The part ties together the tops of two propeller pivots on a drone's rotor and keeps the blades from lifting off. Below it, on one line through the rotor's axis, are two 8 mm pillars at ±14 mm with M4 threads and two pivot posts at ±29 mm. Take the pillars' tops as datum. The posts are 7.98 mm h7 and stand 1.8 mm higher. Round each post lies an 18 mm washer, its top level with the datum, and under it a blade turns.

At 6,200 rpm each post is pulled outward with up to 860 N at its top, and each blade lifts with 58 N. The yard takes this part off to change a blade, with a hex key. Nothing limits the space above. Outdoors, with spray. 1,200 a year.

The two outward pulls oppose each other, so a straight tie between the posts settles them without loading the pillars.

Each post enters a blind pocket bored to 8 mm H7 and 2 mm deep, 0.2 mm more than the post's length, so the bridge seats on the pillars and not on the posts. The close fit matters: with a loose one the posts would bend before the bridge helped. The pocket's wall sees 860 / (8 x 1.8) = 60 MPa, and the section left beside the pocket, 38 mm², sees 23 MPa. 7075-T6 keeps the pocket from wearing oval. Bare, this alloy would corrode in the spray, so the bridge is black anodised, and the pockets measure 8 mm H7 after that.

The outline is 76 x 18 mm with round ends, as wide as the washers it covers, and symmetrical for balance. It is 3 mm thick, with a pad 1 mm higher under the two M4 screws. All of it is milled from flat bar, and two screws take it off.

The model, in FreeCAD:

```python
"""Blade bridge."""

import FreeCAD as App
import Part
from FreeCAD import Vector

CLEAR = {2.5: 2.9, 3: 3.4, 4: 4.5}


def drill(shape, holes):
    """Cuts the holes."""
    bits = [Part.makeCylinder(d / 2, depth + 1, Vector(x, y, -1)) for x, y, d, depth in holes]
    return shape.cut(bits)


def make_slot(length, width, height):
    """Slot block on the XY plane; length is between the end centres."""
    x, r = length / 2, width / 2
    wire = Part.Wire([
        Part.LineSegment(Vector(-x, -r, 0), Vector(x, -r, 0)).toShape(),
        Part.Arc(Vector(x, -r, 0), Vector(x + r, 0, 0), Vector(x, r, 0)).toShape(),
        Part.LineSegment(Vector(x, r, 0), Vector(-x, r, 0)).toShape(),
        Part.Arc(Vector(-x, r, 0), Vector(-x - r, 0, 0), Vector(-x, -r, 0)).toShape(),
    ])
    return Part.Face(wire).extrude(Vector(0, 0, height))


BLADE_PIVOT = 29
POST_D = 8
PILLAR_AT = 14
POST_ENTRY = 1.8
BRIDGE_T = 3
BRIDGE_PAD = 1
BLADE_SEAT = (18, 13.5, 1)
# x, y, diameter, depth from the bottom; the pillar holes run out past the top
BRIDGE_HOLES = [(-BLADE_PIVOT, 0, POST_D, POST_ENTRY + 0.2),
                (BLADE_PIVOT, 0, POST_D, POST_ENTRY + 0.2),
                (-PILLAR_AT, 0, CLEAR[4], BRIDGE_T + BRIDGE_PAD + 1),
                (PILLAR_AT, 0, CLEAR[4], BRIDGE_T + BRIDGE_PAD + 1)]


def make_blade_bridge():
    bridge = make_slot(2 * BLADE_PIVOT, BLADE_SEAT[0], BRIDGE_T)
    pad = make_slot(2 * PILLAR_AT + 8, 11, BRIDGE_T + BRIDGE_PAD)
    bridge = bridge.fuse(pad).removeSplitter()
    return drill(bridge, BRIDGE_HOLES)


result = make_blade_bridge()
Part.show(result)
```
